We need the lid that closes the encoder room of a servo motor against dust and spray, to IP65. Fitters take it off for every encoder or brake job, so it must find its place again by itself.

Datum: the joint face, z pointing out of the motor. The housing offers a bore of 212, 4 deep, which steps down to 208.8, and a flat face round it. Six M4 threads, 9 deep, lie on a 234 circle at 5°, 60.5°, 119.5°, 175°, 235.5° and 304.5°, with y up. Inside, the encoder, 50 across, ends at z = −7, and cables fill the room out to radius 101 up to z = −18. The encoder's own cable reaches z = −10.7 out to radius 81, then turns down. Outside, stay within 40 mm of the joint. There is no load but handling. We build 400 a year.

A sand casting in A356 gives the lid its ring-shaped trough and low dome in one piece, and only the rim and spigot need milling.

The rim is 5 mm thick and follows a fluted outline, with lobes that reach out to the screws. A spigot of 211.7, 1.5 mm long, drops into the 212 bore; the 0.3 mm of play is enough to place a lid and never binds. Behind it the edge slopes in by 8.5 mm at 45°, which leads the lid in. Behind a 3 mm spigot the slope would meet the 208.8 step 0.4 mm before the joint closes, or 0.6 mm with the lid pushed to one side, and the lid wouldn't seat. Behind this short one it clears the step by 0.9 mm even with the lid pushed to one side, which leaves room for the housing's own tolerance.

An O-ring groove, 2.8 wide and 1.5 deep at radius 108.5, lies in the joint face between the bore's edge and the screws, so the six screw holes stay outside the seal.

The dome's wall is 5 mm, and its inside lies at z = −1. That leaves 6 mm over the encoder. The trough's underside reaches z = −10 only beyond radius 90, where the encoder's cable has already turned down. The outer edge is rounded to 1.5 mm.

CAD program (CadQuery, mm):

```python
"""Rear cover."""

import math
import cadquery as cq

CLEAR = {3: 3.4, 4: 4.5, 5: 5.5, 6: 6.6, 8: 9}
DRAFT = 1.2
HALF = 130
REAR_R = 113
LOBE_R, LOBE_ROOT, LOBE_TIP = 122.5, (100, 50), (119, 31)
RIB_OUT, RIB_ACROSS, RIB_CORNER, FLUTE_BLEND = 103, 73, 8, 5
COVER_T, COVER_TOP, COVER_TOP_HALF, COVER_SHOULDER, COVER_EDGE = 5, 114, 66, 89, 1.5
TROUGH_EDGE_R, TROUGH_R, TROUGH_Z, DOME_R, DOME_Z, COVER_WALL = 105, 96, -5, 62, 4, 5
COVER_M = 4
COVER_CIRCLE = 234
COVER_ANGLES = (60.5, 5, -55.5)
COVER_SPIGOT_D, COVER_SPIGOT_L, COVER_SPIGOT_PLAY, COVER_LEAD, COVER_ROOM_R = 212, 1.5, 0.3, 8.5, 90  # a short spigot, so that the slope behind it clears the step 4 deep in the housing's bore
COVER_GROOVE_R = 108.5
COVER_GROOVE_W = 2.8
COVER_GROOVE_DEEP = 1.5


def polar(radius, angle):
    return radius * math.cos(math.radians(angle)), radius * math.sin(math.radians(angle))


COVER_HOLES = [polar(COVER_CIRCLE / 2, 90 + side * (90 - a)) for a in COVER_ANGLES for side in (-1, 1)]


def is_rib_corner(edge):
    """Whether an upright edge is an outer corner of the ribs."""
    across, out = sorted((abs(edge.Center().x), abs(edge.Center().y)))
    return abs(across - RIB_ACROSS) < 0.01 and abs(out - RIB_OUT) < 0.01


def fluted_plate(*top):
    """The fluted round of the rear housing and its cover, with the corners of what stands on top."""
    lobe = (
        cq.Workplane("XY")
        .polyline([(LOBE_ROOT[0], -LOBE_ROOT[1]), (LOBE_TIP[0], -LOBE_TIP[1]), (HALF, 0), LOBE_TIP, LOBE_ROOT])
        .close()
        .extrude(COVER_T)
        .intersect(cq.Workplane("XY").circle(LOBE_R).extrude(COVER_T).rotate((0, 0, 0), (0, 0, 1), 45))
    )
    plate = cq.Workplane("XY").circle(REAR_R).extrude(COVER_T)
    for angle in (180, 270, 0):
        plate = plate.union(lobe.rotate((0, 0, 0), (0, 0, 1), angle))
    plate = (
        plate.union(cq.Workplane("XY").rect(2 * RIB_OUT, 2 * RIB_ACROSS).extrude(COVER_T))
        .union(cq.Workplane("XY").center(0, -RIB_OUT / 2).rect(2 * RIB_ACROSS, RIB_OUT).extrude(COVER_T))
        .union(cq.Workplane("XY").polyline(top).close().extrude(COVER_T))
    )
    plate = plate.edges("|Z").filter(lambda e: not is_rib_corner(e)).fillet(FLUTE_BLEND)
    return plate.edges("|Z").filter(is_rib_corner).fillet(RIB_CORNER)


def cover_outline():
    plate = fluted_plate((COVER_SHOULDER, RIB_ACROSS - 2), (COVER_TOP_HALF, COVER_TOP), (-COVER_TOP_HALF, COVER_TOP), (-COVER_SHOULDER, RIB_ACROSS - 2))
    return plate.faces(">Z").val().outerWire()


def cover_casting():
    """The rear cover as it is poured: a fluted rim, a trough and a low dome."""
    spigot = (COVER_SPIGOT_D - COVER_SPIGOT_PLAY) / 2
    back = -COVER_SPIGOT_L - COVER_LEAD

    top = cover_outline()
    foot = top.offset2D(COVER_T * math.tan(math.radians(DRAFT)), "intersection")[0].translate(cq.Vector(0, 0, -COVER_T))
    rim = cq.Workplane(obj=cq.Solid.makeLoft([top, foot]))

    body = (
        cq.Workplane("XZ")
        .moveTo(0, DOME_Z - COVER_WALL)
        .lineTo(0, COVER_T)
        .lineTo(spigot, COVER_T)
        .lineTo(spigot, -COVER_SPIGOT_L)
        .lineTo(spigot - COVER_LEAD, back)
        .lineTo(COVER_ROOM_R, back)
        .radiusArc((DOME_R - 2, DOME_Z - COVER_WALL), -DOME_R)
        .close()
        .revolve(360, (0, 0), (0, 1))
    )

    profile = (
        cq.Workplane("XZ")
        .moveTo(TROUGH_R - 1, TROUGH_Z - 2)
        .radiusArc((DOME_R, DOME_Z), -DOME_R)
        .lineTo(0, DOME_Z)
        .lineTo(0, COVER_T + 3)
        .lineTo(TROUGH_EDGE_R + 0.5, COVER_T + 3)
        .lineTo(TROUGH_EDGE_R, COVER_T)
        .close()
    )
    rounded = profile.val().fillet2D(5, profile.vertices("<Z").vals())
    hollow = cq.Workplane("XZ").add(rounded).toPending().revolve(360, (0, 0), (0, 1))

    return rim.union(body).cut(hollow)


cover = cover_casting()
cover = cover.newObject(cover.faces(">Z").val().outerWire().Edges()).fillet(COVER_EDGE)
groove = (
    cq.Workplane("XY")
    .circle(COVER_GROOVE_R + COVER_GROOVE_W / 2)
    .circle(COVER_GROOVE_R - COVER_GROOVE_W / 2)
    .extrude(COVER_GROOVE_DEEP)
)
holes = cq.Workplane("XY").pushPoints(COVER_HOLES).circle(CLEAR[COVER_M] / 2).extrude(COVER_T)

result = cover.cut(groove).cut(holes)
```
